Two identical upright plates, 10 mm apart, form the frame of a palm-sized solar car; 40,000 are needed a year. Positions are (along the car, above the floor), from the floor line under the deck's middle. Steel axles of 2 mm turn at (−30, 22) and (20, 22), the rear one with a gear 28.6 mm across beside the plate.

A motor bolts to one plate at (9.84, 35), by a 6 mm boss and two M2 threads 17 mm apart. Its centre must hold within 0.2 mm of 16.5 mm from the rear axle. The other plate must let a 3 mm driver reach those screws.

The deck's underside is at 50.5 and its top at 53.5, with a window from −39 to −4 for the plates. A cross member, 18 wide and as thick as the plates, passes through at −22, just under the deck. A 2 mm screw holds a spacer at (43, 39). Each plate takes 25 N down near 0. Objects 5 mm high must pass below, and the car may be 120 mm long.

Gear centres are the hard demand, so every hole comes from one laser pass in 3 mm plywood, and one cutting program serves both plates.

The axle holes are 2.2 mm and the axles run straight in the wood. The boss hole is 6.1 mm. Together their play moves the centres by 0.05 + 0.10 = 0.15 mm, inside the limit. The motor's screw holes are 3.2 mm: they only clamp, and in the other plate they pass the driver. They lie square to the line from axle to motor, which keeps the screw heads outside the gear.

The cross member's slot is 18.3 mm long and as high as the sheet is thick, with its top edge level with the deck's underside. In front the plate rises flush with the deck's top and stops 0.6 mm short of the window's end. Further back it drops to carry the deck.

The lower edge is 15 mm above the floor, which leaves 5.9 mm of wood under the rear axle hole. An arch is cut out between the axles, and most outer corners are rounded.

CAD program (FreeCAD, mm):

```python
"""Keel. Lies flat: its x is the car's y, its y the height above the floor."""

import math
import FreeCAD as App
import Part
from FreeCAD import Vector

PLY = 3
WHEEL_D = 44
WHEELBASE = 50
FRONT_Y = -30
REAR_Y = FRONT_Y + WHEELBASE
AXLE_Z = WHEEL_D / 2
DECK_Z = 50.5  # underside of the deck
DECK_TOP = DECK_Z + PLY
CUT_PLAY = 0.3  # in the slots' length
CORNER_R = 3
WINDOW_REAR = -4  # under the panel
CROSS_Y = -22
CROSS_L = 18
KEEL_BOTTOM = 15
NOSE_Y = -45
NOSE_LOW = 17.5
NOSE_HIGH = 39
NOSE_ANGLE = 53
CHIN_Y = -40
ARCH_FRONT = -24.5
ARCH_REAR = -4
ARCH_Z = 26.5
STEP_Y = WINDOW_REAR - 2 * CUT_PLAY  # the raised top ends clear of the window's end
TAIL_Y = 48.5
TAIL_CHAMFER = 8
TAIL_HIGH = 40.5
TAIL_ANGLE = 35
KEEL_R = 5
SLOT_H = PLY  # snug: set to each batch's measured thickness, which moves the slot's lower edge and nothing else
AXLE_HOLE = 2.2  # the axles run straight in the wood
MOTOR_BOSS_HOLE = 6.1  # centres the motor by its boss, and so fixes the gears' centres
MOTOR_SCREW_HOLE = 3.2  # the screws only clamp; in the other keel it passes a 3 mm driver
MODULE = 0.5
PINION_TEETH = 10
GEAR_TEETH = 56
CENTRES = MODULE * (PINION_TEETH + GEAR_TEETH) / 2
MOTOR_SCREW_PITCH = 17
MOTOR_ANGLE = 52  # of the line from the rear axle to the motor, above level
MOTOR_Y = REAR_Y - CENTRES * math.cos(math.radians(MOTOR_ANGLE))
MOTOR_Z = AXLE_Z + CENTRES * math.sin(math.radians(MOTOR_ANGLE))
MOTOR_TURN = 90 - MOTOR_ANGLE  # its screws lie square to that line
SPACER_Y = 43
SPACER_Z = 39
SPACER_SCREW_HOLE = 2.3


def near(edges, *points):
    """The upright edge at each of the points."""
    middles = [Vector(y, z, PLY / 2) for y, z in points]
    return [e for e in edges if any(e.CenterOfMass.distanceToPoint(m) < 0.001 for m in middles)]


def hole(y, z, diameter):
    """A cutter for a hole through the ply."""
    return Part.makeCylinder(diameter / 2, PLY + 2, Vector(y, z, -1))


brow = (NOSE_Y + (DECK_TOP - NOSE_HIGH) / math.tan(math.radians(NOSE_ANGLE)), DECK_TOP)
rump = (TAIL_Y - (DECK_Z - TAIL_HIGH) / math.tan(math.radians(TAIL_ANGLE)), DECK_Z)
nose, chin, tail = (NOSE_Y, NOSE_HIGH), (CHIN_Y, KEEL_BOTTOM), (TAIL_Y, TAIL_HIGH)
heel = (ARCH_FRONT, KEEL_BOTTOM)
arch = [(ARCH_FRONT, ARCH_Z), (ARCH_REAR, ARCH_Z), (ARCH_REAR + ARCH_Z - KEEL_BOTTOM, KEEL_BOTTOM)]
outline = [(NOSE_Y, NOSE_LOW), chin, heel, *arch,
           (TAIL_Y - TAIL_CHAMFER, KEEL_BOTTOM), (TAIL_Y, KEEL_BOTTOM + TAIL_CHAMFER), tail, rump,
           (STEP_Y, DECK_Z), (STEP_Y, DECK_TOP), brow, nose]
wire = Part.makePolygon([Vector(y, z, 0) for y, z in outline + outline[:1]])
keel = Part.Face(wire).extrude(Vector(0, 0, PLY))
keel = keel.makeFillet(KEEL_R, near(keel.Edges, brow, nose, chin, tail, *arch))
keel = keel.makeFillet(CORNER_R, near(keel.Edges, heel))

cutters = [
    # slot for the cross piece
    Part.makeBox(CROSS_L + CUT_PLAY, SLOT_H, PLY + 2,
                 Vector(CROSS_Y - (CROSS_L + CUT_PLAY) / 2, DECK_Z - SLOT_H, -1)),
    hole(FRONT_Y, AXLE_Z, AXLE_HOLE),
    hole(REAR_Y, AXLE_Z, AXLE_HOLE),
    hole(SPACER_Y, SPACER_Z, SPACER_SCREW_HOLE),
    # seat for a size 300 motor
    hole(MOTOR_Y, MOTOR_Z, MOTOR_BOSS_HOLE),
]
for angle in (MOTOR_TURN, MOTOR_TURN + 180):
    cutters.append(hole(MOTOR_Y + MOTOR_SCREW_PITCH / 2 * math.cos(math.radians(angle)),
                        MOTOR_Z + MOTOR_SCREW_PITCH / 2 * math.sin(math.radians(angle)),
                        MOTOR_SCREW_HOLE))
for cutter in cutters:
    keel = keel.cut(cutter)

result = keel
Part.show(result)
```
